On the side of a tool changer, this part holds 25 spring contacts (24 V, 3 A) and the D-sub socket they are wired to; 400 a year, no mould budget. From the body's flat (x) and rim (z), the contacts face forward from z = 4.7 in rows of 13 and 12 at x = 2.9 and 6.1, pitch 2.77. Each has a receptacle 2.16 mm thick down to a shoulder at 8.1 mm, 1.9 to 8.7, then a 1.4 tail ending 16.9 below its mounting face, and a plunger 1.4 proud with 2 mm of travel and 0.7 N. The socket faces outward at z = −15: rear shell 41.3 × 10.7 × 4.5, flange 53.04 long, two 2.85 mm posts 47.04 apart, into the body. A 37 × 1.6 board stands between the tail rows and must be reached for soldering. A ledge lies at z = −22; the tool's pads may come down to the mounting face.

Insulation, 25 accurate holes and no mould budget lead to acetal, milled from a block in three set-ups. It measures 11.7 × 53 × 28.2.

Each hole is reamed to 2.1 for 8.1 mm, which grips the receptacle by 0.06, then steps to 1.9. The receptacle's shoulder lands on that step, so 25 × 0.7 = 17.5 N of docking force goes into the plastic and not the solder. Between neighbours 0.67 mm of wall remains below the lead-in chamfers.

The contacts sit in a tray 1.5 deep, so the plungers end 0.1 below the top and are guarded. A pad that reaches the tray's floor pushes a plunger in by 1.4, short of its 2 mm travel.

A window 42 wide runs right through for the socket's shell and the board, open on both sides for the soldering iron. A 60° dovetail at its foot takes a sliding lid. Two 3.05 holes pass the posts.

The part in build123d (millimetres):

```python
"""Contact housing."""

import math
from build123d import *

def tan(degrees):
    return math.tan(math.radians(degrees))


REAM_SHORT = 0.6
FLAT_Z = -22
WAYS = (13, 12)
WAY_PITCH = 2.77
DSUB_SPAN, DSUB_HOLE_D = 47.04, 3.05
DSUB_Z = -15
BLOCK_T, BLOCK_W, BLOCK_TOP_Z = 11.7, 53, 6.2
TRAY_X, TRAY_W, TRAY_DEPTH, TRAY_R = 9.2, 40, 1.5, 2.5
TRAY_Z = BLOCK_TOP_Z - TRAY_DEPTH
ROW_X = (2.9, 6.1)
WINDOW_W, WINDOW_Z = 42, DSUB_Z + 5.7  # takes the rear shell and the board; open on both sides for soldering, shut by body and flange
LID_T = 1.5
LID_W = 45
LID_ANGLE = 60
LID_Z = FLAT_Z + LID_T
BARREL_L = 8.7
BARREL_HOLE_D = 2.1
BARREL_LEAD, BARREL_END_D = 0.1, 1.9  # the hole is reamed, and ends in its pilot drilling
TAIL_HOLE_D = 1.5
WAY_PLACES = [(row, (k - (count - 1) / 2) * WAY_PITCH) for row, count in enumerate(WAYS) for k in range(count)]
CONTACT_PLACES = [(ROW_X[row], along) for row, along in WAY_PLACES]


def dovetail(width):
    """The lid's section, seen along x."""
    flare = LID_T / tan(LID_ANGLE)
    with BuildSketch(Plane.YZ) as section:
        Polygon((flare - width / 2, FLAT_Z), (width / 2 - flare, FLAT_Z), (width / 2, LID_Z), (-width / 2, LID_Z), align=None)
    return section.sketch


with BuildPart() as housing:
    with Locations((0, 0, FLAT_Z)):
        Box(BLOCK_T, BLOCK_W, BLOCK_TOP_Z - FLAT_Z, align=(Align.MIN, Align.CENTER, Align.MIN))
    with BuildSketch(Plane.XY.offset(TRAY_Z)):
        RectangleRounded(2 * TRAY_X, TRAY_W, TRAY_R)
    extrude(amount=TRAY_DEPTH, mode=Mode.SUBTRACT)
    with Locations((0, 0, WINDOW_Z)):
        Box(BLOCK_T, WINDOW_W, WINDOW_Z - FLAT_Z, align=(Align.MIN, Align.CENTER, Align.MAX), mode=Mode.SUBTRACT)
    extrude(dovetail(LID_W), BLOCK_T, dir=(1, 0, 0), mode=Mode.SUBTRACT)
    with Locations(*[(x, y, TRAY_Z) for x, y in CONTACT_PLACES]):
        CounterSinkHole(BARREL_HOLE_D / 2, BARREL_HOLE_D / 2 + BARREL_LEAD, BARREL_L - REAM_SHORT, 90)
        Hole(BARREL_END_D / 2, BARREL_L)
        Hole(TAIL_HOLE_D / 2, TRAY_Z - WINDOW_Z)
    with Locations(*[Pos(BLOCK_T, side * DSUB_SPAN / 2, DSUB_Z) * Rot(0, 90, 0) for side in (-1, 1)]):
        Hole(DSUB_HOLE_D / 2, BLOCK_T)

result = housing.part
```
